We need the fixed half of a robot's base-axis stop. It stands upright in the iron base, 97 mm from the axis, on a boss 33 across and 30 deep that may be bored through.

Heights are from the boss's top, which is faced 23 across, 2 below the rough iron. The moving half is a hardened 12 mm pin on the same radius, which hangs from the shoulder at 51 down to 39. A polyurethane tube, 17 × 11.5 and 12 long, goes on your part's tip to soften light contact. The free room to each side is 12 at the foot and widens to 35 at the top.

Two load cases. The drive's peak of 155 N m must leave it straight. A runaway at full speed brings 140 J; it may then be ruined, but it must stop the arm and put no more than about 7 kN into the castings. It has to be replaceable. 1,000 a year, plus spares.

A stiff stop would pass the 140 J on as a huge force. This one bends, so it is turned from soft S235 and left unhardened.

The pins overlap from 39 to 49 high, so the load acts at 44. At peak drive torque it is 155 / 0.097 = 1.6 kN. On the 16 mm root, 3 above the boss, that gives 1,600 × 41 / (π × 16³ / 32) = 163 MPa, below the yield of 225 for bar over 16 mm.

In a runaway the root turns fully plastic. With about 300 MPa of flow stress it resists 300 × 16³ / 6 = 205 N m. That is 5 kN at the tip, and 140 / 205 = 0.68 rad, or 39° of bend. This takes up nearly all there is: the tip's edge leans out to 46 × sin 39° + 6 × cos 39° = 34 of the 35 mm, and sinks until the pins overlap by only about 3. Nothing is left for a motor that still pushes. Over the 41 × sin 39° / 97 = 0.266 rad that the arm turns meanwhile, it adds 155 × 0.266 = 41 J. The 181 J would need 181 / 205 = 0.88 rad, or 51°, which neither the room nor the overlap allows: as drawn, the pin fails if the motor drives on.

So the root must grow to 17.5. It then resists 300 × 17.5³ / 6 = 268 N m, which is 6.5 kN at the tip, and 181 / 268 = 0.68 rad is the same 39° again. A test, with the motor driving, must confirm the bend and the force, and that the arm is held.

From the root the pin tapers to 12, so bending spreads upward and is not held to one section. The 12 mm tip stretches the tube on tightly. An 18 mm shank is pressed 30 deep, 0.03 oversize, and a 21 mm collar sets the height. Zinc plating protects it.

CAD program (CadQuery, mm):

```python
"""Bending stop pin."""

import cadquery as cq

PRESS = 0.03  # the shank is turned so much larger than its 18 mm hole
LEAD_IN = 0.5

STOP_PIN, STOP_REACH = 12, 12  # the moving pin's diameter and reach
BENDING_SHANK, BENDING_SEAT, BENDING_ROOT, BENDING_REACH = 18, 30, 16, 49
# (diameter, z) points
BENDING_PIN_PROFILE = [
    (BENDING_SHANK - 1, -BENDING_SEAT),
    (BENDING_SHANK + PRESS, 2 - BENDING_SEAT),
    (BENDING_SHANK + PRESS, 0),
    (21, 0),
    (21, 1.5),
    (BENDING_SHANK, 1.5),
    (BENDING_ROOT, 3),
    (STOP_PIN, BENDING_REACH - STOP_REACH),
    (STOP_PIN, BENDING_REACH - LEAD_IN),
    (STOP_PIN - 2 * LEAD_IN, BENDING_REACH),
    (0, BENDING_REACH),
    (0, -BENDING_SEAT),
]

result = (
    cq.Workplane("XZ")
    .polyline([(d / 2, z) for d, z in BENDING_PIN_PROFILE])
    .close()
    .revolve(360, (0, 0), (0, 1))
)
```
